A 190 g laser scanner, 76 mm across, must stand with its underside 40 mm above a robot's flat inner plate, so that it looks out through a slot in the skin. Its underside has three M3 threads, 6 mm deep, on a 52 mm circle, one of them pointing to the rear. Measured from the scanner's axis, the plate ends 60 mm ahead, and two posts, 14 mm across flats, stand 46 mm behind and 52 to each side. A thin sheet lies 55 mm above the plate, with an 80 mm hole round the scanner. The plate can be drilled and tapped anywhere, but is reached only from above once the robot is built. One robot takes one; 200 a year.

The scanner's threads face down, and nobody can reach under it in the robot. So the bracket is a bridge: the scanner is screwed to it on the bench, through three 3.4 mm holes, and the pair is then screwed to the plate from above.

It is one strip of 2 mm 5052, 68 mm wide, with four bends. The top lies 40 mm up. The legs stand 88 mm apart over their outer faces, outside the 76 mm scanner, and the feet reach 64 mm to each side.

The four 4.5 mm foot holes lie 60 mm from the scanner's axis, 22 mm beyond its body, so a driver comes straight down on them while the sheet above is off. The bracket's rear edge, 34 mm behind the axis, stays 4 mm clear of the posts. For 190 g the 2 mm sheet is ample.

CAD program (build123d, mm):

```python
"""Lidar bracket."""

import math
from build123d import *

def polar(r, degrees):
    return r * math.cos(math.radians(degrees)), r * math.sin(math.radians(degrees))


def grid(centre, dx, dy):
    """The corners of a rectangle; two spots if one side is 0."""
    return sorted({(centre[0] + i * dx / 2, centre[1] + j * dy / 2) for i in SIDES for j in SIDES})


def hat(*points):
    """The points of a symmetric line, from those of its right half, outermost first."""
    return [(-x, z) for x, z in points] + list(points[::-1])


SIDES = (-1, 1)
CLEAR = {3: 3.4, 4: 4.5, 5: 5.5, 6: 6.6, 10: 11}
PLATE_T = 4
MIDDLE_Z = 205
SHELF_Z = MIDDLE_Z + PLATE_T
BRACKET_T = 2
LIDAR_Z = 249
LIDAR_SCREWS = [polar(26, a) for a in (0, 120, 240)]
LIDAR_BRACKET_W, LIDAR_BRACKET_HALF, LIDAR_FOOT = 68, 42, 22
LIDAR_BRACKET_SCREWS = grid((0, 0), 44, 2 * (LIDAR_BRACKET_HALF + 14))
LIDAR_SEAT = LIDAR_Z - SHELF_Z - BRACKET_T
LIDAR_BRACKET_LINE = (hat((LIDAR_BRACKET_HALF + LIDAR_FOOT, 0), (LIDAR_BRACKET_HALF, 0), (LIDAR_BRACKET_HALF, LIDAR_SEAT)), BRACKET_T, BRACKET_T)


def bend_radii(points, t, inner):
    """The radius of the line itself at each corner: it is the outer face where it turns left."""
    radii = inner if isinstance(inner, list) else [inner] * (len(points) - 2)
    left = [(b[0] - a[0]) * (c[1] - b[1]) > (b[1] - a[1]) * (c[0] - b[0]) for a, b, c in zip(points, points[1:], points[2:])]
    return [r + t * outer for r, outer in zip(radii, left)]


def bent_face(line, width, plane=Plane.XZ):
    """One face of a bent sheet, centred on the plane, with the metal behind it."""
    with BuildLine() as path:
        FilletPolyline(*line[0], radius=bend_radii(*line))
    return Shell.extrude(plane * Pos(0, 0, width / 2) * path.wire(), -width * plane.z_dir)


def bent(line, width, plane=Plane.XZ):
    return Solid.thicken(bent_face(line, width, plane), -line[1])


def holes(*patterns):
    """Patterns of (diameter, spots); one at a thread's own diameter is tapped."""
    with BuildSketch() as pattern:
        for d, spots in patterns:
            with Locations(*spots):
                Circle(d / 2)
    return pattern.sketch


with BuildPart() as bracket:
    add(bent(LIDAR_BRACKET_LINE, LIDAR_BRACKET_W, Plane.YZ))
    extrude(holes((CLEAR[4], LIDAR_BRACKET_SCREWS), (CLEAR[3], LIDAR_SCREWS)), LIDAR_Z - SHELF_Z, mode=Mode.SUBTRACT)

result = bracket.part
```
